- 400 a year, two to each small camera drone, one on either side of the camera.
- It fills the gap between frame and camera, turns with the camera when its tilt is set, and ends the tilt at 0° and 45°.
- Datum: the tilt axis is z, with z = 0 on the frame's flat disc (15.2 mm across) and z toward the camera; x is the way the camera looks.
- The disc carries a peg, 2.5 mm across and 1 mm high, 4.6 mm from the axis. At 22.5° tilt it lies on +x.
- The camera's flat side is at z = 4, from x = −2.4 to 1.8, and 12.4 mm tall. Ahead of it the case steps in 0.3 mm, then slopes in 2 mm over 3.2 mm. Behind it a circuit board's edge stands at z = 5.
- An M2 screw on the axis clamps all three with 100 N.
- In a crash the 2.2 g camera sees 100 g, its centre of mass within 5 mm of the axis.
- Storage up to 60 °C.

The crash moment is small: 0.0022 × 981 × 0.005 = 0.011 N m for both spacers. Clamp friction holds it, provided that the spacer can't turn against the camera. Two jaws, 0.8 mm high, therefore straddle the camera's side with 0.1 mm play. The front jaw follows the case's slope; the rear one ends 0.2 mm short of the circuit board.

The body is a disc 15.2 mm across and 4 mm thick under the jaws, matching the frame's disc. The clamp puts about 2 MPa on the camera's side.

For the stops, a curved slot in the outer face takes the peg. It is 3 mm wide and 1.25 mm deep, so the peg has 0.25 mm play and doesn't bottom. The slot's centre line spans 38.8°; the play at both ends brings the travel to 45°. 

PETG stands the 60 °C. The piece is printed solid with its jaws up, so only the slot's 3 mm roof is bridged, and the 2.2 mm hole is then drilled.

The model, in CadQuery:

```python
"""Camera spacer. Its outer face is z = 0, and the camera looks along +x."""

import math
import cadquery as cq

M2_CLEAR = 2.2
CAM_W = 14  # nano camera
SPACER_D, SPACER_T = 15.2, 4
CAM_TILT_MOST = 45
PEG_D, PEG_H, PEG_R, PEG_PLAY = 2.5, 1, 4.6, 0.25  # a peg on each cheek runs in an arc in the spacer and ends the tilt
JAW_H, JAW_PLAY = 0.8, 0.1  # two jaws on each spacer straddle the camera's side and turn with it
CAM_BACK = -2.4
CAM_FRONT = 1.8
CAM_NOSE = 5
CAM_STEP = 0.3
CAM_NOSE_W = 9.4


def polar(r, angle):
    return r * math.cos(math.radians(angle)), r * math.sin(math.radians(angle))


swing = CAM_TILT_MOST - 2 * math.degrees(PEG_PLAY / PEG_R)
inner, outer = PEG_R - PEG_D / 2 - PEG_PLAY, PEG_R + PEG_D / 2 + PEG_PLAY
peg_way = (
    cq.Workplane("XY")
    .moveTo(*polar(inner, -swing / 2))
    .threePointArc((inner, 0), polar(inner, swing / 2))
    .tangentArcPoint(polar(outer, swing / 2), relative=False)
    .threePointArc((outer, 0), polar(outer, -swing / 2))
    .tangentArcPoint(polar(inner, -swing / 2), relative=False)
    .close()
    .extrude(PEG_H + PEG_PLAY)
)

slope = (CAM_NOSE - CAM_FRONT) / ((CAM_W - CAM_NOSE_W) / 2 - CAM_STEP)
# the camera's side lies between the jaws
back, front = CAM_BACK - JAW_PLAY, CAM_FRONT + JAW_PLAY
camera_side = (
    cq.Workplane("XZ", origin=(0, 0, SPACER_T))
    .polyline([
        (back, 0),
        (front, 0),
        (front, CAM_STEP - JAW_PLAY),
        (front + slope * JAW_H, CAM_STEP - JAW_PLAY + JAW_H),
        (back, CAM_STEP - JAW_PLAY + JAW_H),
    ])
    .close()
    .extrude(SPACER_D, both=True)
)

spacer = (
    cq.Workplane("XY")
    .circle(SPACER_D / 2)
    .extrude(SPACER_T + JAW_H)
    .edges("%CIRCLE")
    .chamfer(0.3)
    .cut(camera_side)
    .faces("<Z")
    .workplane(origin=(0, 0, 0))
    .hole(M2_CLEAR)
    .cut(peg_way)
)

result = spacer
```
